Design the piston of a double-acting cylinder with a 32 mm bore.

- Stops 30.5 apart; stroke 17.5. The rear stop is a boss 18 across, the front one a ring from 18 to 26.
- The rod is 15.95 across, with an M8 stud 11.5 long. Next to its shoulder the stud has a relief 6.3 across and 2 wide, which holds a 6 × 1.5 O-ring. The joint takes 10 N·m.
- Forces: 362 N pulling, 483 N pushing, at 0.6 MPa.
- It carries a seal ring of 27.3 × 2.4, a split magnet ring of 26 × 31 × 3 for outside switches, and a split wear ring of 29 × 31.9 × 2.
- Air enters by 2 mm holes, one centred on the rear stop and one 0.1 short of the front stop. The seal must never cross them.
- Oil-free air; 1,200 a year.

Stops 30.5 apart and a stroke of 17.5 leave a piston 13 long, and three rings must share it. It is turned from 6061-T6, with rim, grooves, pilot and thread in one chucking so that they run true to each other. The rim is 31.6, so the wear ring touches the bore first.

From the rear come seal, magnet and wear ring, with lands of 1.15 between them. The first land matters: the rear air hole reaches 1 mm past the stop, so the seal groove begins 0.15 clear of it. The seal's groove floor is 27.7, which squeezes the 2.4 cord by about 10% to keep drag low.

A recess 16 across and 1 deep centres the rod, and a counterbore of 8.7 below it closes round the O-ring. Two 4.2 mm holes, 18 apart in the rear face, take a face spanner for the 10 N·m.

The model, in CadQuery:

```python
"""Piston."""

from math import radians, tan
import cadquery as cq

DRILL_POINT = 140
SINK = 0.3  # countersink at the rear mouths of the thread and the spanner holes
EDGE = 0.3  # broken edge
STATIC_DEPTH = 1.2
PISTON_D, PISTON_L, LAND = 31.6, 13, 1.15
SPANNER_D, SPANNER_L, SPANNER_PITCH = 4.2, 4, 18  # two holes for a face spanner with 4 mm pins
SEAL_GROOVE_D, SEAL_GROOVE_W = 27.7, 3.15
MAGNET_ID = 26
MAGNET_W = 3
WEAR_ID = 29
WEAR_W = 2
RING_PLAY = 0.15
SEAL_Z = LAND
MAGNET_Z = SEAL_Z + SEAL_GROOVE_W + LAND
WEAR_Z = MAGNET_Z + MAGNET_W + RING_PLAY + LAND
ROD_BORE, ROD_PILOT = 16, 1
STUD_D = 8
RELIEF_D = 6.3
RELIEF_W = 2
GASKET_SEAT_D = RELIEF_D + 2 * STATIC_DEPTH


def revolved(points):
    """A round piece, from the (radius, z) corners of its half section."""
    return cq.Workplane("XZ").polyline(points).close().revolve(360, (0, 0, 0), (0, 1, 0))


def groove(r_top, r_floor, z, width):
    """The four corners of a groove in a half section, in the order of rising z."""
    return [(r_top, z), (r_floor, z), (r_floor, z + width), (r_top, z + width)]


def hole(d, depth, sink):
    """A hole up from z = 0: countersink, full size to depth, then the drill point."""
    tip = depth + d / 2 / tan(radians(DRILL_POINT / 2))
    return revolved([(0, 0), (d / 2 + sink, 0), (d / 2, sink), (d / 2, depth), (0, tip)])


r, floor, thread, seat = PISTON_D / 2, PISTON_L - ROD_PILOT, STUD_D / 2, GASKET_SEAT_D / 2
piston = revolved([
    (thread + SINK, 0), (r - EDGE, 0), (r, EDGE),
    *groove(r, SEAL_GROOVE_D / 2, SEAL_Z, SEAL_GROOVE_W),
    *groove(r, MAGNET_ID / 2, MAGNET_Z, MAGNET_W + RING_PLAY),
    *groove(r, WEAR_ID / 2, WEAR_Z, WEAR_W + RING_PLAY),
    (r, PISTON_L - EDGE), (r - EDGE, PISTON_L),
    (ROD_BORE / 2 + EDGE, PISTON_L), (ROD_BORE / 2, PISTON_L - EDGE), (ROD_BORE / 2, floor),
    (seat + EDGE, floor), (seat, floor - EDGE), (seat, floor - RELIEF_W), (thread, floor - RELIEF_W), (thread, SINK)])

spanner_hole = hole(SPANNER_D, SPANNER_L, SINK)
for s in (-1, 1):
    piston = piston.cut(spanner_hole.translate((0, s * SPANNER_PITCH / 2, 0)))

result = piston
```
